This is the right wall of a clothes drawer holding 10 kg, 8,000 a year. Datum: front lower corner of the outer face; x to the rear, z up, depth inwards, all in mm.

- Drawer front: cam bolts at z 40 and 114, depth 6, reaching 34 back.
- Slide runner on the outer face: centred at z 90, Euro screws at x 37, 165 and 293, entering 9.
- Floor: 4 thick, underside at z 21, its edge at depth 7.5.
- Drawer back: 12 thick, from x 344 to 356, its end at depth 7, held by a 3.5 mm screw at z 71.
- Interlock strip on the outer face: x 72 to 352, z 23 to 45; 3.5 × 20 screws at x 107, 187 and 297, z 34, entering 9.
- A 1 mm edge band brings the top to z 142.

The case's back is at x 364. The inside is seen whenever the drawer is open.

Fittings enter from outside and grooves from inside, so thickness is the main choice. In 12 mm veneered MDF, the 9.5 mm deep cam bores and screw pilots leave 2.5 mm, and nothing breaks through to the clothes. The 5 mm grooves leave 7 mm.

The wall is 362 × 141 mm, with the band added on top. It runs 6 mm past the drawer back, so the back's housing has a shoulder on both sides and still clears the case. That housing is 12.3 mm wide, and the floor's groove 4.7 mm, for easy assembly.

Two 15 mm cam bores sit 34 mm from the front end, one above and one below the runner. A countersunk hole at the housing's centre takes the screw into the back. Three 2.5 mm pilots locate the interlock strip. The panel is sawn, routed, bored and varnished.

The model, in CadQuery:

```python
"""Right drawer side."""

import cadquery as cq

BOARD = 15  # the drawer front; SLIDE_Y and LOCK_Y run from its outer face
WALL, FLOOR_T, INSIDE_D, INSIDE_H = 12, 4, 344, 117  # the box
GROOVE_DEPTH = 5
GROOVE_PLAY = 0.7
BAND_T = 1
FLOOR_UP = 21
SIDE_TAIL = 6  # the sides run past the back
DADO_PLAY = 0.3
CORNER_UP = (40, 114)  # cams at the box's front corners
SLIDE_Y, SLIDE_UP = 17, 90
RUNNER_HOLES = (35, 163, 291)
LOCK_Y = 80
PIN_D = 10
PIN_AHEAD = 2
WEDGE_H = 22
WEDGE_UP = 23
WEDGE_HOLES = (35, 115, 225)  # uneven, so that it fits one way up only
CAM_D, CAM_DEPTH, CAM_AXIS, CAM_EDGE = 15, 9.5, 6, 34  # 15 mm cam, 34 from the edge
BOLT_HOLE = 7
PILOT, CLEAR, SINK = 2.5, 4, 7.2  # for 3.5 mm screws
EURO_PILOT = 5
WALL_PILOT = 9.5
BOX_D = INSIDE_D + WALL + SIDE_TAIL
BOX_H = FLOOR_UP + FLOOR_T + INSIDE_H
WALL_H = BOX_H - BAND_T
FLOOR_GROOVE, FLOOR_GROOVE_UP = FLOOR_T + GROOVE_PLAY, FLOOR_UP + (FLOOR_T + GROOVE_PLAY) / 2
DADO_W = WALL + DADO_PLAY
DADO_Y = INSIDE_D + WALL / 2
WEDGE_Y = LOCK_Y + PIN_D / 2 + PIN_AHEAD

# Outer face up; x runs from the front end to the rear.
inner_face = cq.Workplane("XY", origin=(0, 0, -WALL))
floor_groove = (
    inner_face.moveTo(BOX_D / 2, FLOOR_GROOVE_UP)
    .rect(BOX_D, FLOOR_GROOVE)
    .extrude(GROOVE_DEPTH)
)
dado = inner_face.moveTo(DADO_Y, WALL_H / 2).rect(DADO_W, WALL_H).extrude(GROOVE_DEPTH)
bolt_holes = (
    cq.Workplane("YZ")
    .pushPoints([(v, -CAM_AXIS) for v in CORNER_UP])
    .circle(BOLT_HOLE / 2)
    .extrude(CAM_EDGE)
)

panel = (
    inner_face.box(BOX_D, WALL_H, WALL, centered=False)
    .cut(floor_groove)
    .cut(dado)
    .faces(">Z")
    .workplane(origin=(0, 0, 0))
    .pushPoints([(CAM_EDGE, v) for v in CORNER_UP])
    .hole(CAM_D, CAM_DEPTH)
    .cut(bolt_holes)
    .pushPoints([(SLIDE_Y - BOARD + y, SLIDE_UP) for y in RUNNER_HOLES])
    .hole(EURO_PILOT, WALL_PILOT)
    .pushPoints([(DADO_Y, BOX_H / 2)])
    .cskHole(CLEAR, SINK, 90)
    .pushPoints([(WEDGE_Y - BOARD + x, WEDGE_UP + WEDGE_H / 2) for x in WEDGE_HOLES])
    .hole(PILOT, WALL_PILOT)
)

result = panel
```
